- Closes the top, one side and the card end of a server power supply. The case slides into a close bay, so nothing may pass z 40 or x 36.75.
- Datum: x from the case centreline, y from the card end, z from the underside. Case length 265 mm.
- Rests on lugs at z 39.2, with M3 threads at x -32.5, y 10.5, 149.5 and 259.
- The base's side wall, x -36.75 to -35.95, has a tab up to z 40 at y 78 to 81.5. Its card end is set back to y 1 from z 13 to 18.
- The cover's side stands on feet at z 0.8, y 38 to 48 and 218 to 228. The inlet panel fills y 264.2 to 265, up to z 40.
- Side threads M3 in faces at x 35.95, at (y, z) = (20, 4.5), (252.5, 4.5) and (252.5, 34.5).
- The bay's socket needs the card end open below z 12. Above it, 5.6 l/s of cooling air enters.
- A fan frame fills x -5.5 to 34.5, y 208.2 to 264.2, and reaches z 40. Its flanges, at y 208.2 to 213.7, 235.7 to 245.7 and 260 to 264.2, have corners rounded 3.5, so they are 37.5 wide at z 39.2. Between them the frame is 19.4 wide there.
- Four earthing fingers, 5 wide, rise through the top at x -11.4, -2.8, 5.8 and 14.4, y 181.5 to 190. Their clip lies under the top, held by 3 mm countersunk rivets at x -6.3 and 9.3, y 176.3.
- Carries labels of 50 x 70 and 30 x 40, 0.1 thick, which must not rub.
- 100,000 a year.

Top, side and air inlet are one piece of 0.8 galvanised steel, made in a progressive die. At this volume the die pays, and there are no joints between the three to assemble.

The card end is a grille of 7 x 3 cells, 8.8 wide, with 1 mm bars. The top row runs through the bend, which brings the clear area to about 1290 mm², so 5.6 l/s passes at 4.3 m/s. The lowest bar is at z 13, above the socket, and is folded back 5 mm for stiffness. Small ears at the grille's ends lie in front of the side walls, so it cannot be pushed in.

The fan is as tall as the case, so the top is cut out round it: 39.8 wide at the frame's flanges and 24 between them. Four windows, 6 wide, pass the fingers.

Screw holes have 120 degree countersinks only 0.58 deep, which fit the thin sheet and keep heads flush. The labels lie in a recess 0.4 deep, out of reach of the bay.

The part in CadQuery (millimetres):

```python
"""Cover."""

import cadquery as cq

W, H, L = 73.5, 40, 265
T, R = 0.8, 0.7  # sheet, inner bend radius
X, BEND, END = W / 2, R + T, L - T  # side faces, outer bend radius, inside of the inlet panel
KEY_NOTCH = (75, 82)
NOSE_NOTCH, GRILLE_EARS = (1, 13, 18), (14.5, 16.5)  # depth, from z, to z
TOP_SCREWS = [(-32.5, y) for y in (10.5, 149.5, 259)]
LIP_SCREWS = [(y, 4.5) for y in (20, 252.5)]
PANEL_SCREW = (252.5, 34.5)
SCREW_SINK = (3.4, 5.4, 120)
RIVET_SINK = (3.1, 4, 90)
COVER_X = -36  # near edge of the cover
RECESS_X, RECESS_Y, RECESS_D = (-28, 32.5), (17.5, 170.5), 0.4  # near edge clear of the screws
GRILLE_W, GRILLE_Z, BAR = 70, 13, 1
GRILLE_LIP = 5  # stiffens the lowest bar
COLUMNS, ROWS, CELL_W, CELL_H, CELL_Z = 7, 3, 8.8, 7, 16.3
FAN_L = 56
FAN_X = 14.5
FAN_FLANGES = [(0, 4.2), (18.5, 28.5), (50.5, FAN_L)]  # from the panel inward
WAIST_W, COVER_WINDOW_W, WINDOW_PLAY = 24, 39.8, 0.4
CLIP_X = 1.5
FINGERS = 4
FINGER_PITCH = 8.6
FINGER_WINDOW_W, FINGER_WINDOW_Y = 6, (181, 193.5)
CLIP_RIVETS = [(CLIP_X + x, 176.3) for x in (-7.8, 7.8)]


def block(xs, ys, zs):
    """A box between three pairs of coordinates."""
    corner = (min(xs), min(ys), min(zs))
    return cq.Workplane(origin=corner).box(*[abs(b - a) for a, b in (xs, ys, zs)], centered=False)


def about(middle, size):
    return middle - size / 2, middle + size / 2


def fan_window(width):
    """Rectangles (xs, ys) round the fan's flanges and waist."""
    flanges = [(about(FAN_X, width), (END - b - WINDOW_PLAY, END - a + WINDOW_PLAY)) for a, b in FAN_FLANGES]
    return [*flanges, (about(FAN_X, WAIST_W), (END - FAN_L, END))]


def finger_places():
    return [CLIP_X + (k - (FINGERS - 1) / 2) * FINGER_PITCH for k in range(FINGERS)]


middle, length = [sum(s) / 2 for s in (RECESS_X, RECESS_Y)], [b - a for a, b in (RECESS_X, RECESS_Y)]

# top and side, bent from one sheet
cover = (
    block((COVER_X, X), (BEND, END), (T, H)).edges(">X and >Z").fillet(BEND)
    .cut(block((COVER_X, X - T), (BEND, END), (T, H - T)).edges(">X and >Z").fillet(R))
    .union(block((X - T, X), (0, BEND), (T, H - BEND)))
    .cut(block((0, X), (0, NOSE_NOTCH[0]), NOSE_NOTCH[1:]))
)

# grille, bent into the top and into its own lip
grille_x = about(0, GRILLE_W)
grille = (
    block(grille_x, (0, GRILLE_LIP), (GRILLE_Z, H)).edges("<Y and |X").fillet(BEND)
    .cut(block(grille_x, (T, GRILLE_LIP), (GRILLE_Z + T, H - T)).edges("<Y and |X").fillet(R))
)
cover = cover.union(grille).union(block((-X, X), (0, T), GRILLE_EARS))
for column in range(COLUMNS):
    for row in range(ROWS):
        z = CELL_Z + row * (CELL_H + BAR)  # the top row runs through the bend
        top = H if row == ROWS - 1 else z + CELL_H
        cover = cover.cut(block(about((column - COLUMNS // 2) * (CELL_W + BAR), CELL_W), (0, BEND), (z, top)))

# label recess
recess = (
    cq.Workplane(origin=(*middle, H - RECESS_D))
    .placeSketch(cq.Sketch().rect(*length).vertices().fillet(1))
    .extrude(RECESS_D, taper=-45)
)
cover = cover.union(recess.translate((0, 0, -T))).cut(recess)

for xs, ys in fan_window(COVER_WINDOW_W):
    cover = cover.cut(block(xs, ys, (H - T, H)))
for x in finger_places():
    cover = cover.cut(block(about(x, FINGER_WINDOW_W), FINGER_WINDOW_Y, (H - T, H)))
cover = cover.cut(block((-X, COVER_X + 1.5), KEY_NOTCH, (H - T, H)))

# countersinks
top_face = cq.Workplane("XY", origin=(0, 0, H))
side_face = cq.Workplane("YZ", origin=(X, 0, 0))
cover = cover.copyWorkplane(top_face).pushPoints(TOP_SCREWS).cskHole(*SCREW_SINK, depth=T + 0.1)
cover = cover.copyWorkplane(side_face).pushPoints([*LIP_SCREWS, PANEL_SCREW]).cskHole(*SCREW_SINK, depth=T + 0.1)
cover = cover.copyWorkplane(top_face).pushPoints(CLIP_RIVETS).cskHole(*RIVET_SINK, depth=T + 0.1)

result = cover
```
